Left side of a kitchen cabinet's base. Positions in mm: d forward from its rear edge, h up from its lower edge.

- Counter underside at h 777. Its connector bolts hang 8 from the inner face at d 50 and 330, dowels at d 82 and 298.
- Floor board: bolts at h 80, d 50 and 330; dowels at d 82 and 298.
- Plinth at d 390 and rear rail at d 23: bolts at h 18, dowels at h 50.
- 3 mm back, front face at d 13, slid in from above.
- Two hinge plates at d 347, h 191 and 674; screws 32 apart, biting 15 deep.
- 5 mm shelf pins at d 52 and 335, five heights from h 365 at 32 pitch.
- Inset doors end flush at d 400.
- Two nailed glides below.
- Bolts take 15 mm cams, 24 from the joint.
- Load 750 N downwards; steamy kitchen.
- 5,000 a year.

The load hardly matters: 750 N on a 22 x 400 section is under 0.1 MPa. The fittings set the thickness. Hinge screws that bite 15 mm would leave 1 mm in a 16 mm board, so I go up to 22 mm MDF, coated on all faces against steam.

It is routed from the inner face, where every pocket, face hole and groove lies, so the outside stays plain. Bolt holes are 5 mm and dowel holes 7.75 mm, a tapped fit, all 12 deep. At the top, the two cam pockets are 12.5 deep and leave 9.5 behind them. Bores of 8 mm from the upper edge let the counter's bolts and dowels in.

The back's groove is 3.6 wide and 6 deep. It runs the full height, so the panel can slide in from above. The front edges have a 1 mm chamfer, which holds the coat better than a sharp corner.

CAD program (OpenSCAD, mm):

```openscad
// Base side left.

$fn = 96;

SIDE = 22;
BOARD = 16;
EASE = 1;  // chamfer on the front edges
SET_BACK = 2;  // of the plinth, behind the front edges of the sides
GAP = 3;
GLIDE_H = 3;
BASE_D = 400;
BOTTOM_Z = 75;
COUNTER_Z = 805;
COUNTER_T = 25;
BASE_TOP = COUNTER_Z - COUNTER_T;
BASE_SHELF_Z = 425;
REAR_RAIL_T = 18;  // keeps the rear rails' bolts 10 from the groove
BACK_Y = 13;  // every back's front face, from the rear edge
GROOVE_W = 3.6;
GROOVE_DEPTH = 6;
SLAB_H = BASE_TOP - BOTTOM_Z - BOARD - 2 * GAP;
SLAB_Z = BASE_TOP - GAP - SLAB_H / 2;
HINGE_INSET = 100;  // from the door's top and bottom
PITCH = 32;
CAM_EDGE = 24;
CAM_DEPTH = 12.5;
// from a panel's rear and front edges, and a rail's lower edge
CAM_REAR = 50;
CAM_FRONT = 70;
CAM_RAIL = 18;
// for 24 mm cam bolts and 8 x 30 dowels
BOLT_HOLE = 5;
BOLT_BORE = 8;
FACE_DEPTH = 12;
EDGE_DEPTH = 20;
DOWEL_TIGHT = 7.75;
DOWEL_PUSH = 8;
PIN_INSET = 37;
PIN_DEPTH = 10;
SHELF_PLAY = 2;
SHELF_FRONT = 12;
BASE_PINS = [-2, -1, 0, 1, 2];  // pitches from the shelf's place; it lifts clear under the upper hinges
PILOT = 2.5;
PLATE_PILOT_DEPTH = 16;
CAM_FITTING_D = 15;  // cam diameter, and the hole in the board
CAM_FITTING_AXIS = 8;  // bolt's axis below the board's face
SHELF_PIN_D = 5;
SHELF_PIN_UP = 7;  // the pin's axis above the shelf's underside
CONCEALED_HINGE_HX = 37;  // plate's screws from the door's back face
CONCEALED_HINGE_HY = 32;  // plate's screws, apart

eps = 0.01;

height = BASE_TOP - GLIDE_H;

// hole places on the inner face, as [y, z] from the side's lower rear corner
stations = [-CAM_REAR, CAM_FRONT - BASE_D];
dowel_stations = [-CAM_REAR - PITCH, CAM_FRONT - BASE_D + PITCH];
bottom_z = BOTTOM_Z + CAM_FITTING_AXIS - GLIDE_H;
rail_ys = [CAM_FITTING_AXIS - BASE_D + SET_BACK, CAM_FITTING_AXIS - BACK_Y - REAR_RAIL_T];
bolts = concat(
    [for (y = stations) [y, bottom_z]],
    [for (y = rail_ys) [y, CAM_RAIL]]
);
dowels = concat(
    [for (y = dowel_stations) [y, bottom_z]],
    [for (y = rail_ys) [y, CAM_RAIL + PITCH]]
);
cams = [for (y = stations) [y, height - CAM_EDGE]];

plate_screws = [
    for (i = [-1, 1], k = [-1, 1]) [
        BOARD - BASE_D + CONCEALED_HINGE_HX,
        SLAB_Z - GLIDE_H + i * (SLAB_H / 2 - HINGE_INSET) + k * CONCEALED_HINGE_HY / 2
    ]
];

shelf_depth = BASE_D - BOARD - SHELF_FRONT - BACK_Y - SHELF_PLAY;
pins = [
    for (y = [PIN_INSET, shelf_depth - PIN_INSET], k = BASE_PINS)
        [-BACK_Y - SHELF_PLAY - y, BASE_SHELF_Z + SHELF_PIN_UP - GLIDE_H + k * PITCH]
];

// Holes into the inner face.
module face_holes(points, diameter, depth) {
    for (p = points)
        translate([-depth, p[0], p[1]])
            rotate([0, 90, 0])
                cylinder(h = depth + eps, d = diameter);
}

// Holes into the upper edge.
module top_holes(ys, diameter, depth) {
    for (y = ys)
        translate([-CAM_FITTING_AXIS, y, height - depth])
            cylinder(h = depth + eps, d = diameter);
}

module panel() {
    linear_extrude(height = height)
        polygon([
            [-SIDE, 0],
            [-SIDE, -BASE_D + EASE],
            [-SIDE + EASE, -BASE_D],
            [-EASE, -BASE_D],
            [0, -BASE_D + EASE],
            [0, 0]
        ]);
}

// groove for the back
module groove() {
    translate([-GROOVE_DEPTH, -BACK_Y, -eps])
        cube([2 * GROOVE_DEPTH, GROOVE_W, height + 2 * eps]);
}

difference() {
    panel();
    groove();
    face_holes(bolts, BOLT_HOLE, FACE_DEPTH);
    face_holes(dowels, DOWEL_TIGHT, FACE_DEPTH);
    face_holes(cams, CAM_FITTING_D, CAM_DEPTH);
    top_holes(stations, BOLT_BORE, CAM_EDGE);
    top_holes(dowel_stations, DOWEL_PUSH, EDGE_DEPTH);
    face_holes(plate_screws, PILOT, PLATE_PILOT_DEPTH);
    face_holes(pins, SHELF_PIN_D, PIN_DEPTH);
}
```
